Four arms of a small aircraft lie on a bottom plate, and this part clamps them from above. M2 screws come up through plate and arms at (±10, ±10) and (±12, ±19.8) from the aircraft's middle and must find their threads here, since no spanner reaches this spot later; a circuit board's 25.5 mm hole square is kept as a spare. The arms leave at 54.9° to the x axis, each lifts with 5 N at 69.5 mm from the middle, the plate below supports them out to 27 mm, motor leads cross this part's edge, and a cover's tongue 5.1 mm wide comes down at x = 0 from 16.4 mm outward; 800 a year are needed, as light as possible.

Thrust tips each arm up against this plate's outer edge. With the arm's inner end as the other support, 5 N at the motor becomes 5 × 64.5 / 22 = 15 N at 27 mm, and that bends the lobe over the 3.9 mm to the outer screw. In phenolic laminate 1.5 mm thick the stress beside the nut's hole is about 27 MPa, well under the 120 or so at which it breaks. A knock from below of some 22 N at the motor would reach that, so in a crash this plate may crack before an arm does.

A thread cut in 1.5 mm of laminate would strip, so the eight screw holes are 3.2 mm, sized for steel press nuts with 3.25 mm shanks. The nuts go in before the plate is laid on.

The lobes match the support below. The edge at x = 0 stops at 16.1 mm, clear of the tongue. The upper outer edge is chamfered 0.4 mm to spare the motor leads' insulation. A 9 × 8 mm window opens the middle. The router makes it all from sheet.

The part in build123d (millimetres):

```python
"""Middle plate."""

import math
from build123d import *

DIAGONAL = 139
ROTOR_X = 40
ARM_REACH = DIAGONAL / 2
ARM_ANGLE = math.degrees(math.acos(ROTOR_X / ARM_REACH))
ROTORS = {"rear right": (-1, -1, 1, 238), "front right": (1, -1, -1, 59),
          "front left": (1, 1, 1, 56), "rear left": (-1, 1, -1, 3)}
CORNERS = [(sx, sy) for sx, sy, _, _ in ROTORS.values()]
MIDDLE_T = 1.5
M2_CLEAR = 2.2
PRESS_HOLE_D = 3.2
STACK_PITCH, WIDE_PITCH = 20, 25.5  # the two usual board patterns
PLATE_CHAMFER = 0.4
ARM_SCREW = (12, 19.8)
NOTCH_X, NOTCH_Y = 2.7, 16.2  # between the arm roots, for the side cover's tongue
ROOT_GAP = 0.1
ARM_INNER = [(26.5, 4.6), (28.4, 4.1), (58, 3.3)]
ARM_OUTER = [(58, -2.6), (26.5, -3)]
ARM_FLARE, LOBE_REACH = (5.6, 17.5), 27
ARM_ROOT = [(15.2, 13.6), (15.2, 10.2), (11, 5.5), (ROOT_GAP / 2, 5.5), (ROOT_GAP / 2, NOTCH_Y - 2)]
MIDDLE_WINDOW = (9, 8)


def outline(points, radius=0.0):
    """A face through (x, y) corners, each rounded by radius or by a third value of its own."""
    corners, ends, edges = [Vector(p[0], p[1]) for p in points], [], []
    for k, here in enumerate(corners):
        back, on = corners[k - 1] - here, corners[(k + 1) % len(corners)] - here
        half = math.radians(back.get_angle(on)) / 2
        wanted = points[k][2] if len(points[k]) > 2 else radius
        if not wanted or half > math.radians(89):
            ends.append((here, here))
            continue
        run = min(wanted / math.tan(half), 0.48 * back.length, 0.48 * on.length)
        sag = run * math.tan(half) * (1 / math.sin(half) - 1)
        back, on = back.normalized(), on.normalized()
        ends.append((here + back * run, here + on * run))
        edges.append(Edge.make_three_point_arc(ends[-1][0], here + (back + on).normalized() * sag, ends[-1][1]))
    edges += [Edge.make_line(ends[k - 1][1], ends[k][0]) for k in range(len(ends))]
    face = Face(Wire.combine(edges)[0])
    return face if face.normal_at().Z > 0 else -face


def flipped(points):
    return [(p[0], -p[1], *p[2:]) for p in reversed(points)]


def both_halves(points):
    """A whole outline from its half at y >= 0."""
    half = [p for k, p in enumerate(points) if p[1] or points[k - 1 if k else 1][0] != p[0]]
    return half + flipped([p for p in half if p[1]])


def fore_and_aft(points):
    return [(-p[0], *p[1:]) for p in reversed(points)] + list(points)


def turned(point, angle):
    c, s = math.cos(math.radians(angle)), math.sin(math.radians(angle))
    return (point[0] * c - point[1] * s, point[0] * s + point[1] * c, *point[2:])


def pattern(x, y, about=0):
    return [(about + sx * x, sy * y) for sx, sy in CORNERS]


STACK_HOLES = pattern(STACK_PITCH / 2, STACK_PITCH / 2)
SPARE_HOLES = pattern(WIDE_PITCH / 2, WIDE_PITCH / 2)
ARM_HOLES = pattern(*ARM_SCREW)
LOBE = [ARM_FLARE, turned((LOBE_REACH, ARM_INNER[0][1], 2.5), ARM_ANGLE), turned((LOBE_REACH, ARM_OUTER[1][1], 2.5), ARM_ANGLE)]

quarter = [(NOTCH_X, NOTCH_Y - 0.1), *LOBE, *ARM_ROOT[:2], (12, 5)]
with BuildPart() as plate:
    with BuildSketch():
        add(outline(both_halves(fore_and_aft(quarter)), 2))
        RectangleRounded(*MIDDLE_WINDOW, 2.5, mode=Mode.SUBTRACT)
        with Locations(STACK_HOLES + ARM_HOLES):
            Circle(PRESS_HOLE_D / 2, mode=Mode.SUBTRACT)
        with Locations(SPARE_HOLES):
            Circle(M2_CLEAR / 2, mode=Mode.SUBTRACT)
    extrude(amount=MIDDLE_T)
    chamfer(plate.faces().sort_by(Axis.Z)[-1].outer_wire().edges(), PLATE_CHAMFER)

result = plate.part
```
